This is the cover over a small robot's head. It shields the tilt drive and the leads behind it when the robot falls, and pupils see it all day. 1,000 a year.

Dimensions are from the tilt axis (x, sideways), with y back and z up.

It sits on a frame whose top is at z = 39.5, with M2 threads at x = ±8, y = 3.7. A second pair of M2 screws at x = ±8, y = -8 passes down through it, and clamps a visor on its top and two tabs against its underside.

The head tilts ±45° in a fork that stays still. The fork's cheeks and screw heads reach x = ±22.6. Its four screws on each side lie on a 14 mm circle about the axis, with 4 mm heads, and a driver should reach them with the hood in place and the head level.

The deck below the head is at z = -34.5.

The hood needs a flat roof to be clamped and sides that pass outside the fork. One strip of 1.5 mm aluminium 5052-H32, laser cut and folded four times, gives both without a mould.

The roof is flat for 26.6 mm, slopes down at 38° on each side, then turns vertical. The sides' inner faces are at x = ±23, which leaves 0.4 mm to the fork's screw heads. The slopes take the sharp upper corners away and stiffen the thin roof along its length.

Each side's lower edge arches up to z = 10.8 over the axis. The topmost fork screw's head ends at z = 9, so all four can be reached from the side.

The sides' lowest corners lie about 20 mm from the axis, so they stay clear of the deck at 45° either way.

Four free holes of 2.4 mm pass the two pairs of screws, whose threads are in other pieces. Dents from falls are to be tested.

The part in CadQuery (millimetres):

```python
"""Hood."""

from math import cos, radians, sin, tan
import cadquery as cq

BOTH = (-1, 1)
T = 1.5
R = T
M2_FREE = 2.4
HOOD_Z, HOOD_W, HOOD_FLAT, HOOD_SLOPE = 41, 24.5, 13.3, 38
HOOD_SCREW_X, HOOD_SCREW_Y, VISOR_SCREW_Y = 8, 3.7, -8


def outline(plane, points):
    """Draws a polygon of corners (u, v, radius) on the workplane. The first and last corners are sharp."""
    sketch = plane.moveTo(*points[0][:2])
    for before, point, after in zip(points, points[1:], points[2:]):
        here, radius = cq.Vector(*point[:2]), point[2]
        to_last = (cq.Vector(*before[:2]) - here).normalized()
        to_next = (cq.Vector(*after[:2]) - here).normalized()
        half = to_last.getAngle(to_next) / 2
        start = here + to_last * (radius / tan(half))
        middle = here + (to_last + to_next).normalized() * (radius * (1 / sin(half) - 1))
        end = here + to_next * (radius / tan(half))
        sketch = sketch.lineTo(start.x, start.y).threePointArc((middle.x, middle.y), (end.x, end.y))
    return sketch.lineTo(*points[-1][:2]).close()


def fold(x, z, start, end, y0, y1):
    """A bend about the hinge (x, z), from y0 to y1. Its angles are measured from the vertical."""

    def at(radius, angle):
        return x + radius * sin(angle), z + radius * cos(angle)

    middle = (start + end) / 2
    return (
        cq.Workplane("XZ", origin=(0, y1, 0))
        .moveTo(*at(R, start))
        .lineTo(*at(R + T, start))
        .threePointArc(at(R + T, middle), at(R + T, end))
        .lineTo(*at(R, end))
        .threePointArc(at(R, middle), at(R, start))
        .close()
        .extrude(y1 - y0)
    )


front, peak, back, a = -16, 26, 21.5, radians(HOOD_SLOPE)
run = HOOD_W - T - R - HOOD_FLAT
slope = run / cos(a)
hinge = HOOD_Z - T - R
root = hinge - run * tan(a)

top = (
    cq.Workplane("XY", origin=(0, 0, HOOD_Z - T))
    .moveTo(0, (front + peak) / 2)
    .rect(2 * HOOD_FLAT, peak - front)
    .pushPoints([(s * HOOD_SCREW_X, y) for s in BOTH for y in (HOOD_SCREW_Y, VISOR_SCREW_Y)])
    .circle(M2_FREE / 2)
    .extrude(T)
)

# Sloping roof: x down the slope, y along the bend
roof = (
    cq.Workplane(
        cq.Plane(
            origin=(HOOD_FLAT + R * sin(a), 0, hinge + R * cos(a)),
            xDir=(cos(a), 0, -sin(a)),
            normal=(sin(a), 0, cos(a)),
        )
    )
    .polyline([(0, front), (0, peak), (3, peak - 0.5), (slope - 1, back), (slope, back), (slope, front)])
    .close()
    .extrude(T)
)

# Side wall: corners (y, z, radius)
wall = outline(
    cq.Workplane("YZ", origin=(HOOD_W - T, 0, 0)),
    [
        (back, root, 0), (back, 15, 3), (11.5, 7.5, 2), (7, 10.8, 3), (-2, 10.8, 6), (-9.5, 3, 3),
        (-12, 0.8, 2), (-20, 1.5, 3), (-20, 23, 2), (front, 27, 2), (front, root, 0),
    ],
).extrude(T)

side = (
    fold(HOOD_FLAT, hinge, 0, a, front, peak)
    .union(roof)
    .union(fold(HOOD_W - T - R, root, a, radians(90), front, back))
    .union(wall)
)

result = top.union(side).union(side.mirror("YZ"))
```
